The negative post of our cell changes from copper to another metal just above its seal. You have the upper half. Heights are from the end of the copper shank, which is 16 mm across.

At 6 mm the post's shoulder must lie flush with a surrounding aluminium retainer ring, bore 16.16 mm, which is welded to it. On that shoulder sits an aluminium terminal lug with a 10 mm bore; its floor is 2.5 mm thick at the bore and is welded to the post there. One M6 bolt on the axis, tightened to 6 Nm, pulls the busbar onto the lug's rim at 11.5 mm. Nothing of the post may reach that seat.

Current is 140 A daily, 280 A at most. The air is dry here, on the outer side of the seal. Quantity: 2,000,000 a year.

Ring and lug are aluminium, so this half is too: 1050-H14, soft enough to friction weld to copper without melting either. I weld on the end of an 18 mm bar, then turn it to 16 mm in the same collet, which keeps it true to the shank and cuts away the flash.

A boss 9.84 mm across fits the lug's bore with 0.08 mm a side and ends flush with its 2.5 mm floor, ready for the seam. It also gives the thread depth: M6 for 5.7 mm, core to 7.2 mm, with 1.3 mm left above the copper. Round the thread 173 mm2 remain below the shoulder, but only 48 mm2 in the boss, which takes the current from the lug's seam: 2.9 A/mm2 at 140 A and 5.9 A/mm2 at 280 A. Over the boss's 2.5 mm that wastes about 0.1 W at most, so it will do.

The thread is the weak point. 6 Nm gives about 5 kN, or 62 MPa in shear, against roughly 70 for this metal. It also lies 2 mm from the lug's seam, so I gauge it after welding. A 0.2 mm chamfer takes the ring's weld bead.

The model, in CadQuery:

```python
"""Negative post top. As turned and tapped after the friction weld; its M6 draws the busbar onto the lug's rim."""

import cadquery as cq

POST_D = 16
FIT = 0.08  # a side, where one pressed piece locates another
POST_CAP_H = 6
POST_EDGE = 0.2
WELD_T = 2.5
LUG_BORE = 10
BOSS_D = LUG_BORE - 2 * FIT  # the negative post's boss is the dish's centre
BOLT_D = 6
BOLT_CORE = 5
THREAD_DEPTH = 5.7
CORE_DEPTH = 7.2


def post_top(spigot_d, spigot_h):
    """A post's upper end, with the spigot that centres its terminal piece."""
    return (
        cq.Workplane("XY")
        .circle(POST_D / 2)
        .extrude(POST_CAP_H)
        .faces(">Z")
        .edges()
        .chamfer(POST_EDGE)
        .faces(">Z")
        .workplane()
        .circle(spigot_d / 2)
        .extrude(spigot_h)
    )


top = (
    post_top(BOSS_D, WELD_T)
    .faces(">Z")
    .workplane()
    .cboreHole(BOLT_CORE, BOLT_D, THREAD_DEPTH, CORE_DEPTH)
)

result = top
```
